All cables of a sewer crawler plug in at one point on the rear of its deck, and their wires go down from there into the gas-filled body. Design the housing for that point. Datum: x from the centre line, y from the front axle, deck at z 108.

- Deck: blind M4 threads, 8 deep, at x ±26, y 311 and 324. Free from y 304 to the rear edge at 340.
- Wire passage in the deck: 13 mm, centred at x 12.5, y 318.5, running down and outward at 25° from vertical. Its mouth has a 15 mm spot face; the deck round that is flat, up to the body's seam at x 0, which the seal must not cross.
- Tether socket: thread M24 x 1.5, 10 long, hexagon 30, facing aft.
- Two cable sockets: thread M16 x 1.5, 9 long, hexagon 17, one facing each side.
- Wired connectors must pass from the sockets into the body.
- Holds 1 bar of gas under sewage. The tether's pull goes elsewhere.

Three sockets face three ways and must share one dry room, so I mill the housing from a block of 6061 and let the bores meet inside it.

The section is an arch 40 mm wide, which gives the tether socket's hexagon, 34.6 over its corners, a full seat. Behind the M24 thread a 22.5 mm bore runs forward to y 310 and leaves a 4 mm front wall. The side sockets break into it at y 320. Each sits in a 20 mm spot face, because a hexagon can't seal on the arch's curve.

The wire passage carries on at the deck's 25° and reaches the middle of the room, so connectors go through end on without a kink. A 15 mm spot face square to it starts the drill.

An O-ring groove of 20.5 mean diameter surrounds the passage and stays 1.25 mm clear of the seam. The four screws stand outside it, in a 5 mm foot, so they need no seals.

The model, in FreeCAD:

```python
"""Tail housing."""

import math
import FreeCAD as App
import Part
from FreeCAD import Vector

SIDES = (1, -1)  # right (+x), left
CLEAR = {1.6: 1.8, 2: 2.4, 2.5: 2.9, 3: 3.4, 4: 4.5, 5: 5.5, 6: 6.6}
SEAL_GROOVE_W = 2
SEAL_GROOVE_DEPTH = 1.2
DECK_Z = 108
TAIL_Y = 340
TAIL_FRONT, TAIL_Z, TAIL_R, TAIL_FOOT_X, TAIL_FOOT_T = 306, 142, 20, 32, 5
TAIL_SCREWS = [(s * 26, y) for s in SIDES for y in (311, 324)]
TAIL_ROOM_Y = 310
TAIL_SOCKET_X = 17.5
TAIL_SOCKET_Y = 320
TAIL_WAY, WAY_D, WAY_SLANT, WAY_L, WAY_SEAL_D = (12.5, 318.5), 13, 25, (21, 31), 20.5  # the looms' plugs pass it end on
WAY_SPOT_D, WAY_SPOT_DEPTH = 15, 3.8  # a spot face square to the way starts its drill
X, Y, Z = Vector(1, 0, 0), Vector(0, 1, 0), Vector(0, 0, 1)


def bore(shape, normal, point, d, depth):
    """Bores from a point on a face, its normal out of the metal."""
    return shape.cut(Part.makeCylinder(d / 2, depth, point, normal * -1))


WAY_DOWN = App.Rotation(Y, -WAY_SLANT).multVec(Z) * -1


def loom_way(shape, length):
    """Slanted like the deck's wire passage; a negative length goes up from the deck."""
    along = WAY_DOWN * math.copysign(1, length)
    outside = Vector(*TAIL_WAY, DECK_Z) - along * WAY_SPOT_DEPTH
    shape = bore(shape, along * -1, outside, WAY_SPOT_D, 2 * WAY_SPOT_DEPTH)
    return bore(shape, along * -1, outside, WAY_D, abs(length) + WAY_SPOT_DEPTH)


foot_top = DECK_Z + TAIL_FOOT_T
outline = Part.makePolygon([
    Vector(-TAIL_R, TAIL_Y, TAIL_Z),
    Vector(-TAIL_R, TAIL_Y, foot_top),
    Vector(-TAIL_FOOT_X, TAIL_Y, foot_top),
    Vector(-TAIL_FOOT_X, TAIL_Y, DECK_Z),
    Vector(TAIL_FOOT_X, TAIL_Y, DECK_Z),
    Vector(TAIL_FOOT_X, TAIL_Y, foot_top),
    Vector(TAIL_R, TAIL_Y, foot_top),
    Vector(TAIL_R, TAIL_Y, TAIL_Z),
])
crown = Part.Arc(
    Vector(TAIL_R, TAIL_Y, TAIL_Z),
    Vector(0, TAIL_Y, TAIL_Z + TAIL_R),
    Vector(-TAIL_R, TAIL_Y, TAIL_Z),
).toShape()
arch = Part.Face(Part.Wire(outline.Edges + [crown]))
tail = arch.extrude(Vector(0, TAIL_FRONT - TAIL_Y, 0))

rear = Vector(0, TAIL_Y, TAIL_Z)
tail = bore(tail, Y, rear, 24, 12)  # tether socket, M24 x 1.5
tail = bore(tail, Y, rear, 22.5, TAIL_Y - TAIL_ROOM_Y)
for s in SIDES:  # the two cable sockets, M16 x 1.5
    socket = Vector(s * TAIL_R, TAIL_SOCKET_Y, TAIL_Z)
    tail = bore(tail, X * s, socket, 20, TAIL_R - TAIL_SOCKET_X)
    tail = bore(tail, X * s, socket, 16, TAIL_R - 5)
tail = loom_way(tail, -WAY_L[1])

# O-ring
seal = Vector(*TAIL_WAY, DECK_Z)
groove = Part.makeCylinder((WAY_SEAL_D + SEAL_GROOVE_W) / 2, SEAL_GROOVE_DEPTH, seal)
groove = groove.cut(Part.makeCylinder((WAY_SEAL_D - SEAL_GROOVE_W) / 2, SEAL_GROOVE_DEPTH, seal))
tail = tail.cut(groove)

for x, y in TAIL_SCREWS:
    tail = bore(tail, Z, Vector(x, y, foot_top), CLEAR[4], TAIL_FOOT_T)

result = tail.removeSplitter()
Part.show(result)
```
